- Drives a robot's swing gear from a servo motor.
- Datum: the motor's flange face; the shaft points down from it.
- Shaft: 32 mm diameter, 58 mm long, shoulder at the flange face, 10 mm key standing 3 mm proud. An M12 thread in its end takes a screw and a 40 mm disc.
- Motor's pilot: stands 4 mm below the datum, with a 64 mm hole round the shaft.
- Mating gear: 106 teeth, module 2.5, 20°, axis 170 mm away, teeth 33 to 59 mm below the datum.
- Motor and pinion are lowered together through a 91 mm opening.
- Torque 62 N m at peak, reversing, at up to 3,300 rpm, in oil.
- Yearly need: 300, one per robot.

At 170 mm centres the pinion has 2 × 170 / 2.5 − 106 = 30 teeth and an 80 mm tip diameter. It passes the 91 mm opening with 5.5 mm all round.

The mesh lies at the far end of the shaft, so the piece is a 30 mm toothed head with a 55 mm hub reaching back to the motor. Its full length is 59 mm, 1 mm more than the shaft. The end disc therefore presses on the pinion, not on the shaft, and clamps it against the shoulder.

The key carries 62 / 0.016 = 3.9 kN. The hub keeps 8.2 mm of steel over the keyway. The teeth are 4 mm wider than the gear's, so the mesh covers the gear's full face.

The small wheel wears fastest. It is 16MnCr5, turned, hobbed, broached for the key and case-hardened, and its bore is ground last so that it runs true.

The model, in CadQuery:

```python
"""Swing pinion. z = 0 is its toothed end, 59 mm below the motor's flange face; z runs up to the motor."""

import math
import cadquery as cq

LEAD_IN = 0.8


def polar(radius, angle):
    return radius * math.cos(math.radians(angle)), radius * math.sin(math.radians(angle))


SHAFT_D, SHAFT, KEY = 32, 58, 10  # IEC 60072 flange FF215
KEY_PROUD = 3
GEAR_MODULE = 2.5
PINION_TEETH = 30
BACKLASH = 0.12
PINION_WIDTH, PINION_HUB = 30, 55
PINION_LENGTH = SHAFT + 1


def gear_gaps(teeth, width):
    """The gaps between involute spur teeth of 20 degrees, with a tooth on the x axis."""
    pitch = GEAR_MODULE * teeth / 2
    base, root, tip = pitch * math.cos(math.radians(20)), pitch - 1.25 * GEAR_MODULE, pitch + 1.1 * GEAR_MODULE

    def involute(radius):
        angle = math.acos(min(base / radius, 1))
        return math.tan(angle) - angle

    def spot(radius, tooth, hand):
        half = (math.pi * GEAR_MODULE / 2 - BACKLASH) / (2 * pitch) + involute(pitch) - involute(radius)
        return polar(radius, 360 * tooth / teeth + hand * math.degrees(half))

    gaps = cq.Workplane("XY").circle(GEAR_MODULE * teeth).moveTo(*spot(root, 0, -1))
    for k in range(teeth):
        if k:
            gaps = gaps.lineTo(*spot(root, k, -1))
        gaps = (
            gaps.lineTo(*spot(base, k, -1))
            .threePointArc(spot(pitch, k, -1), spot(tip, k, -1))
            .lineTo(*spot(tip, k, 1))
            .threePointArc(spot(pitch, k, 1), spot(base, k, 1))
            .lineTo(*spot(root, k, 1))
        )
    return gaps.close().extrude(width)


KEYWAY_TO = SHAFT_D / 2 + KEY_PROUD + 0.3  # DIN 6885

tip_r = GEAR_MODULE * (PINION_TEETH + 2) / 2
hub_r = PINION_HUB / 2
bore_r = SHAFT_D / 2

blank = (
    cq.Workplane("XZ")
    .polyline([
        (bore_r + LEAD_IN, 0),
        (tip_r - LEAD_IN, 0),
        (tip_r, LEAD_IN),
        (tip_r, PINION_WIDTH - LEAD_IN),
        (tip_r - LEAD_IN, PINION_WIDTH),
        (hub_r, PINION_WIDTH),
        (hub_r, PINION_LENGTH - LEAD_IN),
        (hub_r - LEAD_IN, PINION_LENGTH),
        (bore_r + LEAD_IN, PINION_LENGTH),
        (bore_r, PINION_LENGTH - LEAD_IN),
        (bore_r, LEAD_IN),
    ])
    .close()
    .revolve(360, (0, 0, 0), (0, 1, 0))
)

keyway = cq.Workplane("XY").box(KEYWAY_TO, KEY, PINION_LENGTH, centered=(False, True, False))

result = blank.cut(gear_gaps(PINION_TEETH, PINION_WIDTH)).cut(keyway)
```
